The first gear of a servo's train, fixed on the motor's shaft. 30,000 a year.

- Datum: the motor's front face, with heights along the shaft.
- Shaft: Ø1.5 mm, knurled, ends at 3.4 mm. The motor's bearing boss reaches up to 1.0 mm and stands still.
- Mate: 47 teeth, module 0.3, 20°, profile shift −0.45, axis 8.4 mm away, width from 2.35 to 3.25 mm. Reduction 47:9.
- Surroundings: a hole of Ø3.8 in the plate above the motor, with a ceiling at 3.65 mm.
- Duty: 25,000 rpm running free, 21 mN m at stall, greased.

At stall the teeth carry only 0.021 / 0.00135 = 16 N, so soft, free-cutting brass C360 will do and needs no hardening. The pinion is turned, drilled and hobbed.

The ratio gives 9 teeth. So few would be deeply undercut at 20°. The shift of +0.45, which the mate's −0.45 calls for anyway, removes nearly all of that. The tips come to Ø3.51, which passes the Ø3.8 hole with about 0.15 mm a side.

It is 2.1 mm long, from 1.3 to 3.4 mm. That clears the motor's boss by 0.3 mm and the ceiling by 0.25 mm. The mate uses only 0.9 mm of the length, and the rest is there for grip on the shaft.

The bore is 1.45 mm, pressed over the 1.5 mm knurl. Between it and the tooth roots there is just under 0.4 mm of brass. Chamfers of 0.1 mm at both mouths start it straight.

The part in build123d (millimetres):

```python
"""Motor pinion. Its lower end is at z = 0, which is 1.3 mm above the motor's front face."""

from math import acos, cos, pi, radians, sin, tan
from typing import NamedTuple
from build123d import *

class Gear(NamedTuple):
    """An involute spur gear; its addendum is in modules."""
    module: float
    teeth: int
    shift: float
    backlash: float
    addendum: float = 1.0
    pressure_angle: float = 20

    @property
    def pitch_r(self):
        return self.module * self.teeth / 2

    @property
    def tip_r(self):
        return self.pitch_r + self.module * (self.addendum + self.shift)

    @property
    def root_r(self):
        return self.pitch_r - self.module * (1.25 - self.shift)


MOTOR_PINION = Gear(0.3, 9, 0.45, 0.02, 0.9)
BORE_EDGE = 0.1
MOTOR_PINION_LENGTH = 2.1
MOTOR_PINION_BORE = 1.45


def polar(r, angle):
    return r * cos(angle), r * sin(angle)


def teeth(gear):
    """An involute gear's section, with a tooth on +x and fully rounded roots."""
    slant = radians(gear.pressure_angle)
    base = gear.pitch_r * cos(slant)
    half_at_base = (gear.module * (pi / 2 + 2 * gear.shift * tan(slant)) - gear.backlash) / (2 * gear.pitch_r) + tan(slant) - slant
    foot = max(base, gear.root_r + gear.module * 0.25)
    flank = [(r, half_at_base - tan(acos(base / r)) + acos(base / r)) for r in (foot, 0.6 * foot + 0.4 * gear.tip_r, gear.tip_r)]
    step = 2 * pi / gear.teeth
    edges = []
    for middle in (k * step for k in range(gear.teeth)):
        rising, falling = [polar(r, middle - a) for r, a in flank], [polar(r, middle + a) for r, a in flank[::-1]]
        crest = rising[-1], polar(gear.tip_r, middle), falling[0]
        root = falling[-1], polar(gear.root_r, middle + step / 2), polar(foot, middle + step - flank[0][1])
        edges += [Edge.make_three_point_arc(*arc) for arc in (rising, crest, falling, root)]
    return Face(Wire(edges))


def turned(points):
    """A solid of revolution about z, from the (radius, z) corners of its half section."""
    with BuildPart() as solid:
        with BuildSketch(Plane.XZ):
            with BuildLine():
                Polyline(*points, close=True)
            make_face()
        revolve(axis=Axis.Z)
    return solid.part


def chamfered_bore(d, length, edge):
    return turned([(0, 0), (d / 2 + edge, 0), (d / 2, edge), (d / 2, length - edge), (d / 2 + edge, length), (0, length)])


with BuildPart() as part:
    extrude(teeth(MOTOR_PINION), MOTOR_PINION_LENGTH, dir=(0, 0, 1))
    add(chamfered_bore(MOTOR_PINION_BORE, MOTOR_PINION_LENGTH, BORE_EDGE), mode=Mode.SUBTRACT)

result = part.part
```
